- Body of a fanless servo motor: holds the stator, joins two end shields, sheds 200 W at 60 K over the air together with the mounting flange. Motor limit 14 kg. 3,000 a year.
- Datum: shaft axis and front end, z rearward, Y up.
- Shields meet it at z 0 and 203, with O-ringed spigots 6 long for bores of 103 (front) and 106 (rear); four M5 screws each at X ±52, Y ±33.
- Stator: 105.1 across, z 31.5 to 171.5, 23 Nm; a 4 mm dowel enters from −X at Y 4.5, z 78.
- Four M8 mounting bolts, heads 13 across, lie on a 130 circle at 45° in front and go in from behind.
- Top: terminal box centred at z 176, M3 screws 31.8 apart each way; leads rise at X −8.4 to 2.7, z 176 to 187; M4 earth screw at X 10, z 176.
- Side −X: 2 mm nameplate rivets at Y 0, z 15.5 and 86.5.
- Coolant mist, IP65. Width up to 130.

The section hardly changes along the length, so I extrude it in 6063-T6, saw it and bore it. Aluminium carries the heat out and keeps the mass down.

The outside is 115 square, which leaves 5 mm of wall over the stator at the flats. Corner notches with an 8 mm root radius clear the 13 mm bolt heads by 1.5 mm and still leave 4.5 mm of wall over the stator. The screw ports come with the profile; four are tapped M5, 18 deep, at both ends.

The 105 seat is a shrink fit over a coat of heat-cured epoxy. At 100 °C the aluminium has outgrown the steel stator by nearly the whole 0.1 mm of interference, so the bond then carries the 23 Nm, at 0.01 MPa, and keeps a gap from opening in the heat's way. The 103 front bore leaves a 1 mm shoulder that stops the stator, and the 106 rear bore lets it pass in freely.

The box's M3 holes are blind, 5.2 deep, and leave over 1 mm of metal, so no water follows the screws inside. The window is 16.6 x 15 with 6 mm corners, which leaves room for an edge strip round the leads. The earth screw gets a 10 mm spot face, kept free of paint.

The part in build123d (millimetres):

```python
"""Housing."""

from math import radians, tan
from build123d import *

FRAME = 115
TAP_DRILL = {2.5: 2.05, 3: 2.5, 4: 3.3, 5: 4.2, 6: 5.0}
DRILL_POINT = 140
FLANGE_THICK = 10
FRONT_REGISTER = 103
TIE_X, TIE_Y = 52, 33
TIE_POINTS = [(sx * TIE_X, sy * TIE_Y) for sx, sy in ((1, 1), (-1, 1), (-1, -1), (1, -1))]
TIE_THREAD = 18
HOUSING_LENGTH = 203
NOTCH, NOTCH_ROOT = 38, 8
GROOVES, GROOVE_DEPTH = [(25.8, 29.6), (31.8, 35.4)], 1.5
PROFILE_EDGE = 0.5
REAR_REGISTER = 106
WINDOW_AT, WINDOW_SIDE, WINDOW_LONG, WINDOW_WIDE, WINDOW_CORNER = 191.2, -3.5, 16.6, 15, 6  # for the leads
EARTH_AT, EARTH_SIDE, EARTH_SEAT_D, EARTH_SEAT_DEEP = 186, 10, 10, 0.3  # a spot face that is kept bare
FOOT_THREAD, FOOT_DRILLED = 4.4, 5.2  # blind, so that no water follows the box's screws
DOWEL = 4
KEY_DOWEL_AT = 88
KEY_DOWEL_HIGH = 4.5
NAMEPLATE_AT = 61
RIVET = 2
RIVET_SPAN = 71
RIVET_DRILLED = 3
STATOR_D = 105
STACK_AT = 41.5
STACK_LENGTH = 140
STACK_END = STACK_AT + STACK_LENGTH
BOX_AT = 186
BOX_HOLES = 31.8


def slope(length, angle):
    return length * tan(radians(angle))


def square_of(side):
    return [(sx * side / 2, sy * side / 2) for sx, sy in ((1, 1), (-1, 1), (-1, -1), (1, -1))]


def outline(points, plane=Plane.XY):
    """A closed outline; a third number rounds that corner."""
    with BuildSketch(plane) as sketch:
        with BuildLine():
            Polyline(*[p[:2] for p in points], close=True)
        make_face()
        for radius in sorted({p[2] for p in points if len(p) > 2}):
            fillet([v for v in sketch.vertices() if any(p[2:] == (radius,) and abs(v.X - p[0]) + abs(v.Y - p[1]) < 1e-4 for p in points)], radius)
    return sketch.sketch


def section(contour):
    return outline(contour, Plane.XZ)


def tapped_hole(size, thread, drilled):
    """A blind tapped hole that goes down from the origin."""
    core = TAP_DRILL[size] / 2
    with BuildPart() as hole:
        revolve(section([(0, 0), (size / 2, 0), (size / 2, -thread), (core, -thread), (core, -drilled), (0, -drilled - slope(core, 90 - DRILL_POINT / 2))]), Axis.Z)
    return hole.part


def housing_outline(grooves=(), inset=0.0):
    """The frame's section: a square whose corners are notched for the mounting bolts."""
    half, notch, edge = FRAME / 2 - inset, NOTCH - inset, PROFILE_EDGE
    side = [p for a, b in grooves for p in ((half, a, edge), (half - GROOVE_DEPTH, a, edge), (half - GROOVE_DEPTH, b, edge), (half, b, edge))] + [(half, notch, 2 * edge)]
    quarter = [*side, (notch, notch, NOTCH_ROOT + inset), *[(y, x, r) for x, y, r in reversed(side)]]
    return [(x * c - y * s, x * s + y * c, r) for c, s in ((1, 0), (0, 1), (-1, 0), (0, -1)) for x, y, r in quarter]


SCREW_PORTS = TIE_POINTS + [(y, x) for x, y in TIE_POINTS]
HOUSING_BORE = [(REAR_REGISTER / 2 + 0.4, HOUSING_LENGTH), (REAR_REGISTER / 2, HOUSING_LENGTH - 1), (REAR_REGISTER / 2, STACK_END - FLANGE_THICK + 3),
                (STATOR_D / 2, STACK_END - FLANGE_THICK), (STATOR_D / 2, STACK_AT - FLANGE_THICK), (FRONT_REGISTER / 2, STACK_AT - FLANGE_THICK),
                (FRONT_REGISTER / 2, 1), (FRONT_REGISTER / 2 + 0.4, 0)]
RIVETS_AT = [NAMEPLATE_AT + side * RIVET_SPAN / 2 for side in (-1, 1)]
BOX_SCREWS = [(y, BOX_AT + x - FLANGE_THICK) for x, y in square_of(BOX_HOLES)]

top = Plane((0, FRAME / 2, 0), x_dir=(-1, 0, 0), z_dir=(0, 1, 0))
with BuildPart() as housing:
    extrude(outline(housing_outline(GROOVES)), HOUSING_LENGTH, dir=(0, 0, 1))
    revolve(section([(0, HOUSING_LENGTH), *HOUSING_BORE, (0, 0)]), Axis.Z, mode=Mode.SUBTRACT)
    # eight screw ports run through the profile; four are tapped at both ends
    with BuildSketch():
        with Locations(*SCREW_PORTS):
            Circle(TAP_DRILL[5] / 2)
    extrude(amount=HOUSING_LENGTH, mode=Mode.SUBTRACT)
    with Locations(*[(x, y, z) for x, y in TIE_POINTS for z in (TIE_THREAD / 2, HOUSING_LENGTH - TIE_THREAD / 2)]):
        Cylinder(5 / 2, TIE_THREAD, mode=Mode.SUBTRACT)
    with BuildSketch(top):
        with Locations((-WINDOW_SIDE, WINDOW_AT - FLANGE_THICK)):
            RectangleRounded(WINDOW_WIDE, WINDOW_LONG, WINDOW_CORNER)
    extrude(amount=-12, mode=Mode.SUBTRACT)
    with Locations(top):
        with Locations((-EARTH_SIDE, EARTH_AT - FLANGE_THICK)):
            CounterBoreHole(4 / 2, EARTH_SEAT_D / 2, EARTH_SEAT_DEEP, 12)
        with Locations(*BOX_SCREWS):
            add(tapped_hole(3, FOOT_THREAD, FOOT_DRILLED), mode=Mode.SUBTRACT)
    with Locations(Plane((-FRAME / 2, KEY_DOWEL_HIGH, KEY_DOWEL_AT - FLANGE_THICK), z_dir=(-1, 0, 0))):
        Hole(DOWEL / 2, 12)
    with Locations(*[Plane((-FRAME / 2, 0, station - FLANGE_THICK), z_dir=(-1, 0, 0)) for station in RIVETS_AT]):
        Hole(RIVET / 2, RIVET_DRILLED)

result = housing.part
```
